Right half of the gear housing in a hobby-size tracked vehicle, 50 a year. The halves meet on the vehicle's middle plane. The origin is the differential's centre; y is the distance out from that plane, x forward, z up.

- Crown gear: 42.6 mm across, its back at y = 11, turning about y. Its ball bearing, 15 mm outside, lies from y = 13 to 17. A 10 mm drive cup passes out through the middle.
- Pinion bearings sit in a round spool along -x, with a waist 18 mm across from x = -26 to -37 and a 21 mm flange inside that. The housing grips the waist.
- Mounting plate, 3 mm thick, from y = 18.5, with a 36 mm hole round the y axis and an M5 screw at x = -31, z = 9.
- The other half takes 2.9 x 13 mm tapping screws and 2 mm dowels.
- Peak torque 2 N m about y. A 12 mm joint hub turns beyond y = 27.9.
- Greased inside, wet grit outside.

Splitting on the middle plane lets gear and spool be laid in together. For 50 a year I print the half in PA12 powder, which needs no mould, and bore the bearing seat afterwards.

The gear room has a 22.3 mm radius, 1 mm clear of the crown, inside a 2.2 mm wall. The bearing sits in a 15 mm seat against a lip at y = 17. The neck's bore is 18 mm and 10.7 mm long, so it drops into the 11 mm waist with 0.3 mm of play.

Outside, a 35.6 mm spigot centres the half in the mounting plate. The plate's screw stops it turning: 2 N m at 32 mm is 62 N, shared with the other side. That screw goes into a melted-in M5 insert, for which there is a 6 mm hole, 8 mm deep.

Two lugs behind and a broad flange in front have four 3.2 mm clearance holes, with sunk seats for the screw heads. Two 2 mm dowel holes line the halves up.

CAD program (CadQuery, mm):

```python
"""Right housing. Outward is -Y here: the brief's y = 17 lies at Y = -17."""

import cadquery as cq

CLEAR = {2.5: 2.7, 3: 3.2, 4: 4.5, 5: 5.5, 6: 6.4}
LEAD_IN = 0.3
PINION_FLANGE = (15, 1)
CASE_BEARING = (10, 15, 4, 11.4, 13.8)  # 6700-2RS
CUP_D = 30
CASE_END = 17
HOUSING_HALF, HOUSING_R, HOUSING_ROOM, HOUSING_FLOOR = 18.5, 24.5, 22.3, 12.5
CROWN_SIDE = (13.5, 10.5, 20.3)
HOUSING_SHOULDER_R, SPIGOT_D, SPIGOT_END, DOME_D, DOME_END, DISH_D, DISH_DEPTH = 19.5, 35.6, 21, 29, 26.5, 19, 3
LUG_HALF, LUG_W, LUG_OVER, LUG_SPOTFACE = 7, 11, 4, 6
REAR_LUG, FRONT_LUG = (-16, 22), (24.5, 14)  # each is mirrored below the axis
LUG_SEAT = 4.5
DOWEL = 2
DOWEL_HOLE_L = 4.5
DOWELS = [(26.5, 0), (-30, -13)]
PINION_SEAT, PINION_SPAN = 23, 17  # from the centre to the first bearing, and over both
NOSE_WAIST_D = 18
NOSE_RIM = 2
NECK_PLAY = 0.3
NOSE_L = PINION_SPAN - 2 * PINION_FLANGE[1]
NECK_START = PINION_SEAT + PINION_FLANGE[1] + NOSE_RIM
NECK_END = NECK_START + NOSE_L - 2 * NOSE_RIM - NECK_PLAY
NECK_R, PINION_ROOM_R = 13.5, 11
NECK_RIBS = [(15.5, 3, 0), (16.5, 9, 4)]  # radius, and from where to where ahead of the neck's end
MOUNT, MOUNT_D = (-31, 9), 11
INSERT_D = 6
MOUNT_HOLE_L = 8


def outline(points):
    """A closed outline through (u, v) or (u, v, corner radius)."""
    sketch = cq.Sketch().polygon([p[:2] for p in [*points, points[0]]])
    for u, v, radius in (p for p in points if len(p) == 3):
        sketch = sketch.reset().vertices(cq.selectors.NearestToPointSelector((u, v, 0))).fillet(radius)
    return sketch.reset()


def about_y(points):
    """A solid turned about Y, from (radius, distance outward) or (radius, distance outward, corner radius)."""
    profile = outline([(r, -y, *rest) for r, y, *rest in points])
    return cq.Workplane("XY").placeSketch(profile).revolve(360, (0, 0, 0), (0, 1, 0))


def about_x(radius, near, far):
    """A cylinder about X, between two distances behind the centre."""
    return cq.Workplane("YZ", origin=(-far, 0, 0)).circle(radius).extrude(far - near)


LUGS = [(x, way * z) for x, z in (REAR_LUG, FRONT_LUG) for way in (1, -1)]

full, room, floor_r = CROWN_SIDE
dish = DOME_END - DISH_DEPTH
half = about_y([(0, 0), (HOUSING_R, 0), (HOUSING_R, full, 3), (HOUSING_SHOULDER_R, HOUSING_HALF), (SPIGOT_D / 2, HOUSING_HALF),
                (SPIGOT_D / 2, SPIGOT_END, 0.5), (DOME_D / 2, SPIGOT_END, 1), (DOME_D / 2, DOME_END, 2), (DISH_D / 2, DOME_END, 1),
                (DISH_D / 2, dish, 1), (0, dish)])

# Screw lugs: two behind, and one broad flange in front.
x, z = REAR_LUG
half = half.union(
    cq.Workplane("XZ").moveTo(x, 0).rect(LUG_W, 2 * (z + LUG_OVER)).extrude(LUG_HALF).edges("|Y").fillet(1)
)
x, z = FRONT_LUG
front = x + LUG_W / 2
half = half.union(
    cq.Workplane("XZ").moveTo(front / 2, 0).rect(front, 2 * z + LUG_W).extrude(LUG_HALF).edges("|Y and >X").fillet(1.5)
)

# The ribbed neck that holds the pinion's spool, with the boss for the mounting plate's screw.
half = half.union(about_x(NECK_R, HOUSING_R / 2, NECK_END))
for r, near, far in NECK_RIBS:
    half = half.union(about_x(r, NECK_END - near, NECK_END - far))
half = half.union(cq.Workplane("XZ").moveTo(*MOUNT).circle(MOUNT_D / 2).extrude(HOUSING_HALF))
half = half.cut(cq.Workplane("XY").box(100, 50, 100, centered=(True, False, True)))

# Gear room, bearing seat, pinion room and neck bore.
seat, land = CASE_BEARING[1] / 2, CASE_BEARING[4] / 2
half = half.cut(
    about_y([(0, 0), (HOUSING_ROOM, 0), (HOUSING_ROOM, room), (floor_r, HOUSING_FLOOR), (seat + LEAD_IN, HOUSING_FLOOR), (seat, HOUSING_FLOOR + LEAD_IN),
             (seat, CASE_END), (land, CASE_END), (land, DOME_END), (0, DOME_END)])
)
half = half.cut(about_x(PINION_ROOM_R, CUP_D / 2 - 1, NECK_START))
half = half.cut(about_x(NOSE_WAIST_D / 2, NECK_START, NECK_END))

# Screw holes with their spotfaces, dowel holes and the hole for the mounting insert.
half = half.cut(cq.Workplane("XZ").pushPoints(LUGS).circle(CLEAR[3] / 2).extrude(HOUSING_HALF))
half = half.cut(
    cq.Workplane("XZ").workplane(offset=LUG_SEAT).pushPoints(LUGS).circle(LUG_SPOTFACE / 2).extrude(HOUSING_HALF)
)
half = half.cut(cq.Workplane("XZ").pushPoints(DOWELS).circle(DOWEL / 2).extrude(DOWEL_HOLE_L))
half = half.cut(
    cq.Workplane("XZ").workplane(offset=HOUSING_HALF).moveTo(*MOUNT).circle(INSERT_D / 2).extrude(-MOUNT_HOLE_L)
)

result = half
```
